Visible front cover for a heater's column, seen by the user every day. The steel post inside takes the loads. y runs back from the column's axis, z up from the floor.

- It meets a rear cover at y 0: outer radius 56 mm, wall 2.5 mm.
- The foot turns 2 mm above a round seat at z 80.5, 73 mm in radius, and must cover a turning flange of 57 mm radius that reaches z 85.1.
- The post's front face is at y 3, with 9.4 mm holes on the centre line at z 190 and 414. Through these, 4.2 mm tapping screws come from behind and clamp the rear cover, whose screw seats end at y 12.
- Two 2 mm steel cheeks at x ±28 pass through the front and sweep z 374 to 428. Below that, down to z 291, their edges come to y -5.4 when the head is upright. An 8 mm lead sleeve passes at z 389.
- The heater's head swings in front, its back coming to y -9 near the top.
- Warm, with mains wiring inside. 100,000 a year.

Mains wiring inside and a hot head outside call for a flame-retardant plastic with more heat resistance than ABS, so this is PC-ABS V0, moulded with an even 2.5 mm wall.

A full round column would foul the head. The front is therefore scooped away to a flat face at y -3, running out through a 52 mm radius into the round foot. The foot flares to 65 mm radius and hides the turning flange.

Two bosses reach back through the post's holes to y 11.5, where the rear cover's screws enter them, so no screw shows in front. A rib across each boss bears on the post at y 3, and tightening the screws clamps both covers on the steel. For this the bosses end 0.5 mm short of the rear cover's seats: if they ended at y 12, just where the seats do, a boss 0.1 mm too long would meet its seat first and leave the covers loose on the post. They are also 2.7 mm thick at the root, and on the full 2.5 mm wall would leave sink marks in the visible face. The pilot holes, and a groove 2 mm wide round each boss, therefore go 0.8 mm into the wall from behind and leave 1.7 mm. At the root the plastic is then about 2.8 mm thick (1.7 + 2.7² / (4 × 1.7), the largest ball that fits), against 3.2 mm on the full wall and 2.7 mm at the ribs' feet. Long thin ribs inside the seam stand 2.5 mm proud and line up the rear cover's edge.

The cheeks get slots 66 mm long and 4 mm wide, 1 mm clear on each side, and the sleeve an 11 mm hole. The sleeve, with mains leads in it, rubs on this hole's edges as the head tilts, and square ones would chafe it, so both are rounded to a 1 mm radius. The mould's halves meet between the two rounds, and no flash may be left there. Everything is drawn in one direction, forwards, so the mould needs no slides.

The part in OpenSCAD (millimetres):

```openscad
// Column front.

$fn = 96;

SIDES = [-1, 1];
WALL = 2.5;
RIB = 1.5;
DRAFT = 1;
PILOT = 3.3;  // hole for a 4.2 tapping screw
BUNDLE_D = 8;
COLUMN_R = 56;
COLUMN_FACE = -3;
COLUMN = [[65, 82.5], [64.5, 89, 4], [COLUMN_R, 94, 8], [COLUMN_R, 434, 10], [0, 435.5]];  // radius, height
SCOOP = [[-90, 94.5], [COLUMN_FACE, 102, 52], [COLUMN_FACE, 460]];  // y, height
COLUMN_SCREWS = [190, 414];
WELL_Y = 12;  // where the rear cover's screw seats end
BOSS_Y = WELL_Y - 0.5;  // short of the seats, so that the covers grip the post first
GROOVE_D = 12.6;
GROOVE_Y = COLUMN_FACE + WALL - 0.8;  // round each boss, into the wall from behind
LEADS_Z = 388;
POST_X = 25;
POST_FRONT = 3;
PIVOT_Z = 416;
FRICTION_T = 2;
BRACKET_T = 2;
CHEEK_X = POST_X + FRICTION_T + BRACKET_T;

COLUMN_FN = 180;
SAG = 0.01;  // of the facets along a profile's arcs
eps = 0.01;

function xy(p) = [p[0], p[1]];
function way(a, b) = (xy(b) - xy(a)) / norm(xy(b) - xy(a));
function left(v) = [-v[1], v[0]];

// The arc that rounds corner p between its neighbours a and b.
function arc(a, p, b) =
    let (
        before = way(a, p),
        after = way(p, b),
        r = p[2],
        turn = cross(before, after) > 0 ? 1 : -1,
        centre = xy(p) + left(before + after) * turn * r / (1 + before * after),
        angle = acos(before * after),
        spoke = -turn * left(before),
        start = atan2(spoke[1], spoke[0]),
        steps = ceil(angle / (2 * acos(1 - SAG / r)))
    )
    [for (i = [0:steps])
        let (t = start + turn * angle * i / steps)
        centre + r * [cos(t), sin(t)]];

// A closed polygon; a point's third number is its corner radius.
module outline(points) {
    polygon([
        for (i = [0:len(points) - 1])
            each (len(points[i]) > 2
                ? arc(points[i - 1], points[i], points[i + 1])
                : [points[i]])
    ]);
}

// The same line, moved to its left; radii stay concentric.
function inset(points, depth) =
    let (
        last = len(points) - 1,
        ways = [for (i = [0:last - 1]) way(points[i], points[i + 1])]
    )
    [for (i = [0:last])
        let (
            before = ways[max(i - 1, 0)],
            after = ways[min(i, last - 1)],
            shift = left(before + after) * depth / (1 + before * after),
            turn = cross(before, after) > 0 ? 1 : -1
        )
        concat(
            xy(points[i]) + shift,
            len(points[i]) > 2 ? [max(points[i][2] - turn * depth, 0.5)] : []
        )];

// A drafted boss or core pin towards the front; the diameter holds at the origin.
module cone(diameter, height, origin, draft = 0.5) {
    translate(origin)
        rotate([90, 0, 0])
            cylinder(h = height, r1 = diameter / 2, r2 = diameter / 2 + height * tan(draft));
}

// The cored hole for a tapping screw.
module pilot(depth, origin) {
    cone(PILOT + 0.1, depth + eps, origin + [0, eps, 0], -0.5);
}

// A round column on a flared foot, scooped away in front.
module column_body(depth = 0) {
    profile = inset(COLUMN, depth);
    scoop = inset(SCOOP, -depth);
    last = len(profile) - 1;
    difference() {
        rotate_extrude($fn = COLUMN_FN)
            outline([
                for (i = [0:last - 1]) profile[i],
                [0, profile[last][1]],
                [0, profile[0][1]]
            ]);
        // front space
        rotate([90, 0, 90])
            linear_extrude(height = 4 * COLUMN_R, center = true)
                outline(concat(scoop, [[scoop[0][0], scoop[len(scoop) - 1][1]]]));
    }
}

// open foot, with a drafted rim
module foot() {
    height = 5;
    below = 1;
    translate([0, 0, COLUMN[0][1] - below])
        cylinder(
            h = height + below,
            r1 = (COLUMN[0][0] + 1) * (height + below) / height,
            r2 = 0,
            $fn = COLUMN_FN
        );
}

module column_shell() {
    difference() {
        column_body();
        column_body(WALL);
        foot();
    }
}

// a rib that bears on the post
module post_rib() {
    height = POST_FRONT + 2;
    size = [2 * POST_X - 10, RIB];
    narrowing = 2 * height * tan(DRAFT);
    rotate([-90, 0, 0])
        linear_extrude(
            height = height,
            scale = [1 - narrowing / size[0], 1 - narrowing / size[1]]
        )
            square(size, center = true);
}

module cheek_slot(length, width) {
    rotate([90, 0, 0])
        linear_extrude(height = 5)
            hull()
                for (side = SIDES)
                    translate([0, side * (length - width) / 2])
                        circle(d = width);
}

// hole for the sleeve, with rounded edges outside and inside
module sleeve_hole() {
    r = BUNDLE_D / 2 + 1.5;
    fillet = 1;
    rotate([-90, 0, 0])
        rotate_extrude()
            difference() {
                translate([0, -eps])
                    square([r + fillet, WALL + 2 * eps]);
                hull()
                    for (y = [fillet, WALL - fillet])
                        translate([r + fillet, y])
                            circle(r = fillet);
            }
}

module front() {
    difference() {
        union() {
            difference() {
                intersection() {
                    column_shell();
                    translate([-100, -100, -500])
                        cube([200, 100, 1000]);
                }
                // grooves that thin the wall at the bosses, against sink marks
                for (z = COLUMN_SCREWS)
                    cone(GROOVE_D, -GROOVE_Y, [0, 0, z], -0.5);
            }

            // ribs that bear on the post; they start below the grooves' floor
            for (z = COLUMN_SCREWS)
                translate([0, -2, z])
                    post_rib();

            for (z = COLUMN_SCREWS)
                cone(8.4, BOSS_Y + 2, [0, BOSS_Y, z]);

            // ribs that locate the rear half
            for (side = SIDES)
                translate([side * (COLUMN_R - WALL - 1.1) - RIB / 2, -1, 285 - 260 / 2])
                    cube([RIB, 3.5, 260]);
        }

        for (z = COLUMN_SCREWS)
            pilot(BOSS_Y - GROOVE_Y, [0, BOSS_Y, z]);

        for (side = SIDES)
            translate([side * (CHEEK_X - BRACKET_T / 2), 0, PIVOT_Z - 17])
                cheek_slot(66, 4);

        translate([0, COLUMN_FACE, LEADS_Z + 1])
            sleeve_hole();
    }
}

front();
```
